This housing joins a robot's forearm tube to the reducer that rolls the wrist. Datum is its rear joint face. The tube has a register of 166 mm, 6 mm deep, and twelve 11 mm holes on a 192 mm circle in a 20 mm flange; it is 238 mm across. The reducer's flange, 230 mm across, seats 182 mm ahead of the datum. Its 186 mm body reaches 30 mm back from there, and sixteen M8 screws on a 207 mm circle leave 15 mm for thread. A 38 mm shaft runs through the centre. Nine M10 screws on a 126 mm circle go in from behind, through the housing and the reducer, to hold the wrist; their heads reach 142 mm across, stand 10 mm behind the reducer's body and turn with the wrist. An M12 gauge cartridge points straight down at 158 mm. A 60 mm push-in cap closes an inspection hole at 96 mm, 30° below the robot's left. Bending at the rear is 1.5 kN m at rest, double in braking, and torque 2.9 kN m. Keep it light. Build rate: 800 a year.

A hollow drum with a thick ring at each end follows from the two joints. It sits far out on the arm, so I cast it in A356 in sand, have it treated to T6, and machine only the ends, the gauge's thread and the inspection hole.

Between the rings the wall thins from 12 to 10 mm. Even 10 mm at 238 mm outside carries 3 kN m at about 8 MPa, and the torque adds 4 MPa of shear. At the edge of the inspection hole that makes about 3 x 8 + 4 x 4 = 40 MPa, a quarter of the 165 MPa at which A356-T6 yields, and a thickened boss round it helps. The hole is cast at 54 mm and bored to 60 mm, because a hole left as cast won't do for the cap: sand casting can leave it 1 mm over or under size, so the cap may sit loose and let water in.

The rear ring is at least 30 mm deep, enough for M10 threads of 23 mm. A 5 mm spigot of 165.84 mm enters the tube's register.

The outside tapers from 238 to 232 mm to meet the reducer's flange. The front ring's 186 mm bore is 32 mm deep and leaves 2 mm behind the reducer's body. That makes the ring 23 mm thick, with the M8 threads near its middle. Behind that bore the ring narrows to 160 mm, which clears the turning heads of the M10 screws by 9 mm all round. They come in through the rear ring's 150 mm opening, with 4 mm to spare all round. A small boss gives the gauge 12 mm of thread.

CAD program (CadQuery, mm):

```python
"""Wrist housing."""

import math
import cadquery as cq

WRIST_LENGTH = 542
STOCK = 3  # on each end of the casting
LEAD_IN = 1
PITCH = {8: 1.25, 10: 1.5, 12: 1.75}
DRILL_POINT = 0.3  # of the diameter


def polar(radius, angle):
    return radius * math.cos(math.radians(angle)), radius * math.sin(math.radians(angle))


def radial(radius, angle, height):
    """A plane that faces outward from the Z axis."""
    x, y = polar(radius, angle)
    return cq.Plane((x, y, height), (0, 0, 1), (*polar(1, angle), 0))


def tap(d, depth):
    """A blind tapped hole, down from the origin."""
    r, drill = d / 2, round(d - PITCH[d] + 0.01, 1)
    drilled = depth + 2 * PITCH[d]
    return (
        cq.Workplane("XZ")
        .polyline([(0, 0.5), (r, 0.5), (r, -depth), (drill / 2, -depth), (drill / 2, -drilled), (0, -drilled - DRILL_POINT * drill)])
        .close()
        .revolve(360, (0, 0), (0, 1))
        .val()
    )


# reducer of axis 4
FLANGE_D = 230
BODY_D = 186
REDUCER_LENGTH = 70
FLANGE_SEAT = 40
CASE_CIRCLE = 207

GAUGE = 12
TUBE_D = 238
TUBE_WALL = 10
TUBE_BORE = 150
TUBE_REGISTER = 166
BOLT_CIRCLE = 192  # the heads lie inside the forearm tube
CAP_D, HOUSING_CAP = 60, 96
CARRIER_4_X = -320
HOUSING_LENGTH = WRIST_LENGTH + CARRIER_4_X - FLANGE_SEAT
SPIGOT_PLAY = 0.16

HOUSING_CAP_FACE = radial(TUBE_D / 2 + 1, -30, HOUSING_CAP)
GAUGE_4 = radial(TUBE_D / 2 + 4, -90, HOUSING_LENGTH - 24)

r, inner = TUBE_D / 2, TUBE_D / 2 - TUBE_WALL - 2
spigot_r = (TUBE_REGISTER - SPIGOT_PLAY) / 2
seat_r, seat_floor = BODY_D / 2, HOUSING_LENGTH - (REDUCER_LENGTH - FLANGE_SEAT + 2)
# the outside tapers from z = 60 to the end of the casting, before the front is faced
taper = (r - FLANGE_D / 2 - 1) / (HOUSING_LENGTH + STOCK - 60)
front_r = r - taper * (HOUSING_LENGTH - 60)

# body with spigot and reducer seat
body = (
    cq.Workplane("XZ")
    .polyline([
        (TUBE_BORE / 2, -5),
        (spigot_r - LEAD_IN, -5),
        (spigot_r, -5 + LEAD_IN),
        (spigot_r, 0),
        (r, 0),
        (r, 60),
        (front_r, HOUSING_LENGTH),
        (seat_r + LEAD_IN, HOUSING_LENGTH),
        (seat_r, HOUSING_LENGTH - LEAD_IN),
        (seat_r, seat_floor),
        (TUBE_BORE / 2 + 5, seat_floor),
        (TUBE_BORE / 2 + 5, HOUSING_LENGTH - 40),
        (inner, HOUSING_LENGTH - 48),
        (inner, 40),
        (TUBE_BORE / 2, 30),
    ])
    .close()
    .revolve(360, (0, 0), (0, 1))
)
body = body.edges("%CIRCLE").filter(lambda e: abs(e.radius() - inner) < 0.01).fillet(8)

# bosses for the inspection cap and the gauge
body = body.union(cq.Workplane(HOUSING_CAP_FACE).circle((CAP_D + 18) / 2).extrude(-14))
body = body.union(cq.Workplane(GAUGE_4).circle(14).extrude(-12))

# inspection hole
body = body.cut(cq.Workplane(HOUSING_CAP_FACE).circle(CAP_D / 2).extrude(-28))

# tapped holes: extension, reducer 4 and gauge
extension, reducer_4, gauge = tap(10, 23), tap(8, 17), tap(GAUGE, 12)
body = body.cut(
    cq.Workplane(cq.Plane((0, 0, 0), (1, 0, 0), (0, 0, -1)))
    .polarArray(BOLT_CIRCLE / 2, 15, 360, 12)
    .eachpoint(lambda loc: extension.moved(loc), True)
)
body = body.cut(
    cq.Workplane("XY", origin=(0, 0, HOUSING_LENGTH))
    .polarArray(CASE_CIRCLE / 2, 11.25, 360, 16)
    .eachpoint(lambda loc: reducer_4.moved(loc), True)
)
body = body.cut(cq.Workplane(obj=gauge.moved(cq.Location(GAUGE_4))))

result = body
```
